Clean-water tank inside a floor-scrubbing robot. Aim for 50 litres; 45 brimful is the least.

Datum: x from the middle, y rearward from the drive axle, z from the floor.
- Stands on a steel tray at z = 425; four M5 screws from below at x = ±95, y = -70 and 60.
- Side frames: x = ±265; the doors' ball studs reach in to x = ±257 at y = -32, z = 444 and 711. Fan casing in front: y = -194.
- Rear frame: y = 166, cut off at 45° from x = ±180 to the sides. Nuts and screw heads on it reach in to y = 161, and from z = 700 up the hinge lugs at x = ±97 to ±105 reach in to y = 159.
- Dock hoses need the room behind y = 117 up to z = 495.
- Above: a sump at z = 764; hinge parts at z = 759, falling to 747 behind y = 152.
- Fittings below: outlet 25 mm at (222, -148).
- Fittings on top: filler 70 mm at (0, -120); inlets 16 mm at (±185, -150); switch 16 mm at (150, -120); overflow 25 mm at (222, -150).
- Low-level switch: 16 mm, in front at x = 100, z = 452.
- Detergent; 1,200 a year.

A closed body of this size at 1,200 a year suits rotational moulding: the mould is cheap and the tank has no seam to leak. HDPE stands detergent and can be welded to its fittings. The wall is 6 mm.

The tank fills its room: 512 mm wide, 347 mm long and 331 mm high. Rear corners of 125 mm radius pass the slanting frame. A step low at the rear leaves the hoses their room, and a slope above it clears the hinges.

Inside, about 1,590 cm² × 319 mm less 1.5 litres for both cuts gives 49 litres brimful, just short of the aim.

The mould parts at z = 600, and the walls lean by 1° both ways from there. Outer edges are rounded by 10 mm, so that the powder covers them evenly.

Screws through the floor would leak. Four blind pockets take threaded inserts instead, and the wall closes over them. The holes for fittings are cut after moulding, when the tank has finished shrinking.

CAD program (CadQuery, mm):

```python
"""Clean tank."""

import math
import cadquery as cq

SIDES = (-1, 1)
DRAFT = 1
TANK_WALL = 6
TANK_EDGE = 10
INSERT_D = 10
INSERT_DEPTH = 12
CLEAN_X, CLEAN_Y, CLEAN_TOP, CLEAN_PARTING, CLEAN_TUNNEL = 256, (-190, 157), 756, 600, (115, 505)
CLEAN_SCREWS = [(s * 95, y) for s in SIDES for y in (-70, 60)]
CLEAN_OUTLET, FILLER, CLEAN_INLETS, CLEAN_LEVEL = (222, -148), (0, -120), ((-185, -150), (185, -150)), (150, -120)
CLEAN_LOW = (100, 452)
OVERFLOW = (222, -150)
TRAY_Z = (422, 425)


def outline(z, inset):
    """The tank's outline at height z, set in by inset."""
    x, front, back = CLEAN_X - inset, CLEAN_Y[0] + inset, CLEAN_Y[1] - inset
    r, R = 30 - inset, 125 - inset
    return (
        cq.Workplane("XY", origin=(0, 0, z))
        .moveTo(-x + r, front)
        .lineTo(x - r, front)
        .tangentArcPoint((x, front + r), relative=False)
        .lineTo(x, back - R)
        .tangentArcPoint((x - R, back), relative=False)
        .lineTo(-x + R, back)
        .tangentArcPoint((-x, back - R), relative=False)
        .lineTo(-x, front + r)
        .tangentArcPoint((-x + r, front), relative=False)
        .close()
        .val()
    )


def prism(corners, wall):
    """Extrudes a section of corners (y, z), grown by wall, across the whole tank."""
    section = cq.Workplane("YZ", origin=(-300, 0, 0)).polyline(corners).close()
    if wall:
        section = section.offset2D(wall, "intersection")
    return section.extrude(600)


def holes(span, d, points):
    """Round cutters of diameter d from span[0] to span[1]."""
    return cq.Workplane("XY", origin=(0, 0, span[0])).pushPoints(points).circle(d / 2).extrude(span[1] - span[0])


def is_crease(edge, shape, angle=12):
    """Whether the two faces at an edge meet at an angle."""
    a, b = (face.normalAt(edge.positionAt(0.5)) for face in edge.ancestors(shape, "Face").Faces())
    return math.degrees(a.getAngle(b)) > angle


def insert_pockets(wall):
    """Blind pockets for threaded inserts: the wall closes over them."""
    pockets = (
        cq.Workplane("XY", origin=(0, 0, TRAY_Z[1]))
        .pushPoints(CLEAN_SCREWS)
        .circle(INSERT_D / 2 + wall)
        .extrude(INSERT_DEPTH + wall, taper=DRAFT)
    )
    return pockets.faces(">Z").edges().fillet(0.85 * wall) if wall else pockets


def clean_tank(wall):
    lean = lambda z: wall + abs(z - CLEAN_PARTING) * math.tan(math.radians(DRAFT))
    levels = (TRAY_Z[1] + wall, CLEAN_PARTING, CLEAN_TOP - wall)
    y, z = CLEAN_TUNNEL
    # leaves room for the dock's hoses
    tunnel = (
        prism([(y - 3, 400), (y, z), (220, z + 45), (220, 400)], wall)
        .edges(cq.selectors.NearestToPointSelector((0, y, z)))
        .fillet(14 + wall)
    )
    # and for the waste tank's hinges
    hinges = prism([(90, CLEAN_TOP + 28), (200, CLEAN_TOP + 28), (200, CLEAN_TOP - 60)], wall)
    body = cq.Workplane(obj=cq.Solid.makeLoft([outline(h, lean(h)) for h in levels], True)).cut(tunnel).cut(hinges)
    shape = body.val()
    return body.edges().filter(lambda e: is_crease(e, shape)).fillet(TANK_EDGE - wall).cut(insert_pockets(wall))


low, high = (TRAY_Z[1] - 1, TRAY_Z[1] + 10), (CLEAN_TOP - 10, CLEAN_TOP + 1)

# a place low on the clean tank's front; its z axis points out
lean = math.radians(DRAFT)
x, z = CLEAN_LOW
clean_front = cq.Plane(
    origin=(x, CLEAN_Y[0] + (CLEAN_PARTING - z) * math.tan(lean), z),
    xDir=(1, 0, 0),
    normal=(0, -math.cos(lean), -math.sin(lean)),
)

result = (
    clean_tank(0)
    .cut(clean_tank(TANK_WALL))
    .cut(holes(low, 25, [CLEAN_OUTLET]))
    .cut(holes(high, 70, [FILLER]))
    .cut(holes(high, 16, [*CLEAN_INLETS, CLEAN_LEVEL]))
    .cut(holes(high, 25, [OVERFLOW]))
    .cut(cq.Workplane(clean_front).workplane(offset=-10).circle(8).extrude(20))
)
```
